Units of a battery tower, 47 kg each, are lowered onto one another by two people. Posts on each lid guide the next unit on, and also hold the lid down.

Heights are from the lid's top face.

- Below: the lid is 1.5 mm steel with a 6.6 mm hole; under it lies an M5 thread 4 mm deep.
- Above: the next unit's 1.5 mm floor has a 10 mm hole. It comes to rest on the lid.
- A connector shroud on the lid is 33 mm high. Its mating mouth lies 1.5 mm above the floor's underside. By the time they meet, the unit must be within 1 mm of its place.
- The hole must find the post from 2 mm off centre.
- It is tightened from above with a hand tool.
- Dry room; 96,000 a year.

At 96,000 a year, a plain round part with a thread is a job for cold heading: C10C wire, the M5 thread rolled, then zinc plated.

The post is 9 mm in diameter, so it leaves 0.5 mm each way in the 10 mm hole. It is 40 mm high, and its last 8 mm taper to 6 mm. The tip therefore enters from 2 mm off centre. Full diameter starts at 32 mm, while the shroud meets its mouth with the floor at 31.5 mm, so the unit is already within 0.5 mm.

The step from 9 mm down to the thread clamps the lid round its 6.6 mm hole. The thread is 8 mm long: 1.5 mm for the lid, 4 mm engaged, and the rest for the point and run-out.

A 3 mm hexagon socket in the tip lets the post be tightened from above without flats on its guiding surface.

The part in CadQuery (millimetres):

```python
"""Locating post. Screws the lid down and leads the next unit on."""

import math

import cadquery as cq

POST_D = 9
POST_H = 40
POST_TIP_D, POST_LEAD, POST_THREAD, HEX_KEY = 6, 8, 8, 3


def post_profile():
    """The locating post above its thread."""
    return [(POST_D, 0), (POST_D, POST_H - POST_LEAD), (POST_TIP_D, POST_H), (0, POST_H)]


def shank(d, length):
    return [(0, -length), (0.8 * d, -length), (d, 0.1 * d - length), (d, 0)]


profile = shank(5, POST_THREAD) + post_profile()

post = (
    cq.Workplane("XZ")
    .polyline([(d / 2, z) for d, z in profile])
    .close()
    .revolve(360, (0, 0), (0, 1))
)

hexagon = (
    cq.Workplane("XY", origin=(0, 0, POST_H - HEX_KEY))
    .polygon(6, HEX_KEY / math.cos(math.pi / 6))
    .extrude(HEX_KEY)
)

result = post.cut(hexagon)
```
